Fixed half of the folding joint in a spraying drone's arm. Origin at the centre of the joint's face, x outward along the arm, z up, in mm.

- Arm root: 40 round, ends at x -16, with a 3.2 hole on top at x -30.
- Moving half: swings 90° down on an 8 mm pin across the arm at x -8, z -32, between ears 30.2 apart. The pin's bushes are 10 outside, with 1 mm flanges. The folded arm needs a stop for 25 N m.
- Latch shaft: upright at x 10, in a bush 10 outside and 10 long, between z 24.3 and 35.
- Latch lever: hub radius 13, at z 35.7 to 39.7. It needs end stops, and an M5 x 12 ball plunger with its nose at x -3.2, z 37.7.
- Leads: through a rubber liner, 37.5 outside.
- Loads: 155 N upward at x 351, and 455 N from the latch.
- Spray and dust; 1,800 a year.

Root, pin and latch shaft lie in three directions and must stay true to each other, so one block of 6061 is milled in four set-ups.

The root enters an octagonal sleeve, 45 mm across and 52 mm long, bored 40.1 mm. Slits on both sides and two M3 screws clamp it, and a third screw enters the root's hole as a keeper. A 16 mm web remains behind the face, bored 37 mm so that it squeezes the liner.

Below, the pin's lug is 28 mm wide: with two flanges it fills 30 of the 30.2 mm. Thrust gives 155 N x 0.359 m = 56 N m about the pin. It closes the faces 54 mm higher up, so the lug carries about 1 kN. Its nose is round to let the other half turn, and its heel is left square as the stop for the folded arm.

On top, a 16 mm wide boss reaches over the moving half and holds the latch's bush. Its rear rises to z 42, where it takes the plunger and stops the lever.

The model, in CadQuery:

```python
"""Inner hinge."""

import math
import cadquery as cq

TUBE = 40
FIT = 0.1  # a tube's play in its clamp
SLEEVE, SLEEVE_L, SLEEVE_WEB = 45, 52, 16
LOOM_BORE = 37
PIN_X = -8
PIN_Z = -32
BUSH_D = 10
LUG_HALF = 14
LUG_R = 8
PINCH_X, PINCH_Y, PINCH_L, PINCH_OUT, PINCH_TOP = 47, 26, 10, 30, 6
SLIT, SLIT_SAW, SLIT_AT = 1, 40, (38, 36)
KEEPER_X = 30
LATCH_X = 10
LATCH_BOSS = 16
LATCH_Z = (24.3, 35)
LEVER_T = 4
LEVER_HUB = 13
PLUNGER_D = 5
DETENT_GAP = 0.2
DETENT_TOP = 42
WAVE_GAP = 0.7


def both_sides(half):
    """Completes an outline that is symmetric about its second axis."""
    return [*half, *[(-u, v) for u, v in reversed(half)]]


FLAT = SLEEVE / 2
FACET = FLAT * math.tan(math.radians(22.5))

LEVER_Z = LATCH_Z[1] + WAVE_GAP
DETENT_X, DETENT_Z = LATCH_X - LEVER_HUB - DETENT_GAP, LEVER_Z + LEVER_T / 2  # the plunger's nose

# An octagonal sleeve, still solid, with a pinch lug on each side of its mouth
sleeve = cq.Workplane("YZ").rect(SLEEVE, SLEEVE).extrude(-SLEEVE_L).edges("|X").chamfer(FLAT - FACET)
pinch_lugs = (
    cq.Workplane("YZ", origin=(-SLEEVE_L, 0, 0))
    .polyline(both_sides([(FLAT, -FACET), (PINCH_OUT, PINCH_OUT - FLAT - FACET), (PINCH_OUT, PINCH_TOP)]))
    .close()
    .extrude(PINCH_L)
)

# The lug's nose is round; its square heel stops the folded arm
root = FACET + FLAT - LUG_HALF
lug = (
    cq.Workplane("YZ", origin=(PIN_X - LUG_R, 0, 0))
    .polyline(both_sides([(LUG_HALF, PIN_Z - LUG_R), (LUG_HALF, -root), (FLAT, -FACET)]))
    .close()
    .extrude(LUG_R - PIN_X)
    .edges("|X").edges(">>Z[1]").fillet(5.5)
    .faces("<Z").edges(">X").fillet(LUG_R)
)

# The latch boss overhangs the sleeve's end
boss_start, boss_end = PIN_X - LUG_R, LATCH_X + LATCH_BOSS / 2
boss = (
    cq.Workplane("XY", origin=((boss_start + boss_end) / 2, 0, FLAT))
    .slot2D(boss_end - boss_start, LATCH_BOSS)
    .extrude(DETENT_TOP - FLAT)
)
under = cq.Workplane("XY", origin=(0, 0, FLAT)).box(
    SLEEVE, SLEEVE, LATCH_Z[0] - FLAT, centered=(False, True, False)
)
# What stays above the boss holds the plunger, and stops the lever
above = cq.Workplane("XY", origin=(DETENT_X - DETENT_GAP, 0, LATCH_Z[1])).box(
    SLEEVE, SLEEVE, DETENT_TOP - LATCH_Z[1], centered=(False, True, False)
)
boss = boss.cut(under).cut(above)

half = sleeve.union(pinch_lugs).union(lug).union(boss)

# Tube seat, with a chamfered mouth, and the loom's way through the web
seat = cq.Workplane("YZ", origin=(-SLEEVE_L, 0, 0)).circle((TUBE + FIT) / 2).extrude(SLEEVE_L - SLEEVE_WEB)
half = half.cut(seat).faces("<X").edges("%CIRCLE").chamfer(0.5)
half = half.cut(cq.Workplane("YZ").circle(LOOM_BORE / 2).extrude(-SLEEVE_WEB))

# Slits, as the slitting saw leaves them on each side of the mouth
slits = (
    cq.Workplane("XY", origin=(0, 0, -SLIT / 2))
    .pushPoints([(-SLIT_AT[0] - SLIT_SAW / 2, s * SLIT_AT[1]) for s in (-1, 1)])
    .slot2D(2 * SLIT_SAW, SLIT_SAW)
    .extrude(SLIT)
)
half = half.cut(slits)

# Pinch screws across the slits and the keeper that enters the tube
pinch = cq.Workplane("XY").pushPoints([(-PINCH_X, -PINCH_Y), (-PINCH_X, PINCH_Y)])
half = half.cut(pinch.circle(3.4 / 2).extrude(PINCH_TOP))
half = half.cut(pinch.circle(3 / 2).extrude(-9))
half = half.cut(cq.Workplane("XY", origin=(-KEEPER_X, 0, FLAT)).circle(3 / 2).extrude(-4))

# Hinge pin, latch and plunger
half = half.cut(cq.Workplane("XZ").center(PIN_X, PIN_Z).circle(BUSH_D / 2).extrude(LUG_HALF + 1, both=True))
half = half.cut(
    cq.Workplane("XY", origin=(LATCH_X, 0, LATCH_Z[1])).circle(BUSH_D / 2).extrude(LATCH_Z[0] - LATCH_Z[1] - 0.5)
)
half = half.cut(
    cq.Workplane("YZ", origin=(PIN_X - LUG_R, 0, DETENT_Z))
    .circle(PLUNGER_D / 2)
    .extrude(DETENT_X - PIN_X + LUG_R)
)

result = half
```
